Each small motor in a toy car drives its gear train through this pinion.

From the motor's front face:
- The steel shaft is 2 mm across with a straight knurl 0.1 mm proud, and ends at 9.4 mm.
- The motor's fixed boss, Ø6.15, ends at 1.7 mm.
- The mating PA6 wheel has 26 teeth, module 0.5, 20° pressure angle, profile shift -0.3. Its axis is 8.5 mm away. Depending on the place, its teeth lie somewhere between 2.1 and 4.8 mm.

The motor turns at 14,000 rpm and gives 4 mN·m when stalled, in both directions. The pinion must not slip or creep off. It is greased once and must run quietly. One million a year.

The centre distance settles the teeth: 2 × 8.5 / 0.5 = 34, less 26, leaves 8. So few teeth would be undercut and weak at the root. To lessen both, the profile is shifted out by 0.3. That brings the tip to 5.3 mm across and the root to 3.05 mm.

The load is small: 4 mN·m at 2 mm radius is 2 N on a tooth. Moulded acetal carries it and runs well against nylon.

The bore is the delicate part, because only 0.5 mm of wall is left under the roots. At 1.98 mm it is stretched just 1% by the smooth shaft. The knurl bites in and takes the torque. A length of 4.5 mm covers the wheel in every place, starting just beyond the boss, and gives more grip than the teeth alone would need. Both mouths have a 0.15 mm lead-in for pressing.

The model, in FreeCAD:

```python
"""Motor pinion. z = 0 is its end toward the motor, 1.9 mm from the motor's front face; z points away from the motor."""

import math
import FreeCAD as App
import Part
from FreeCAD import Vector

MODULE = 0.5
SHIFT = 0.3
PINION_ADDENDUM = 0.96
PINION_BACKLASH = 0.03
Z_MOTOR = 8
PRESS_BORE = 1.98  # strained 1% by the motor's shaft, whose straight knurl stands 0.1 proud and carries the torque
PINION_L = 4.5


def sin(a):
    return math.sin(math.radians(a))


def cos(a):
    return math.cos(math.radians(a))


def tan(a):
    return math.tan(math.radians(a))


def teeth(count, z, module=MODULE, shift=SHIFT):
    """An involute gear outline at height z, with a tooth on +x."""
    pitch = module * count / 2
    base, root, tip = pitch * cos(20), pitch + module * (shift - 1.25), pitch + module * (shift + PINION_ADDENDUM)
    middle = (base + tip) / 2

    def involute(r):
        a = math.acos(base / r)
        return math.degrees(math.tan(a) - a)

    def half(r):
        thickness = module * (math.pi / 2 + 2 * shift * tan(20)) - PINION_BACKLASH
        return math.degrees(thickness / (2 * pitch)) + involute(pitch) - involute(r)

    def spot(r, a):
        return Vector(r * cos(a), r * sin(a), z)

    edges = []
    step = 360 / count
    for k in range(count):
        at = step * k
        edges += [
            Part.LineSegment(spot(root, at - half(base)), spot(base, at - half(base))).toShape(),
            Part.Arc(*[spot(r, at - half(r)) for r in (base, middle, tip)]).toShape(),
            Part.LineSegment(spot(tip, at - half(tip)), spot(tip, at + half(tip))).toShape(),
            Part.Arc(*[spot(r, at + half(r)) for r in (tip, middle, base)]).toShape(),
            Part.LineSegment(spot(base, at + half(base)), spot(root, at + half(base))).toShape(),
            Part.LineSegment(spot(root, at + half(base)), spot(root, at + step - half(base))).toShape(),
        ]
    return Part.Face(Part.Wire(edges))


def bore(d, length, lead=0.2):
    """A shaft's hole from z = 0, with a lead-in at both mouths."""
    hole = Part.makeCylinder(d / 2, length - 2 * lead, Vector(0, 0, lead))
    return hole.multiFuse([
        Part.makeCone(d / 2 + lead, d / 2, lead),
        Part.makeCone(d / 2, d / 2 + lead, lead, Vector(0, 0, length - lead)),
    ])


gear = teeth(Z_MOTOR, 0).extrude(Vector(0, 0, PINION_L))
gear = gear.cut(bore(PRESS_BORE, PINION_L, 0.15))

result = gear
Part.show(result)
```
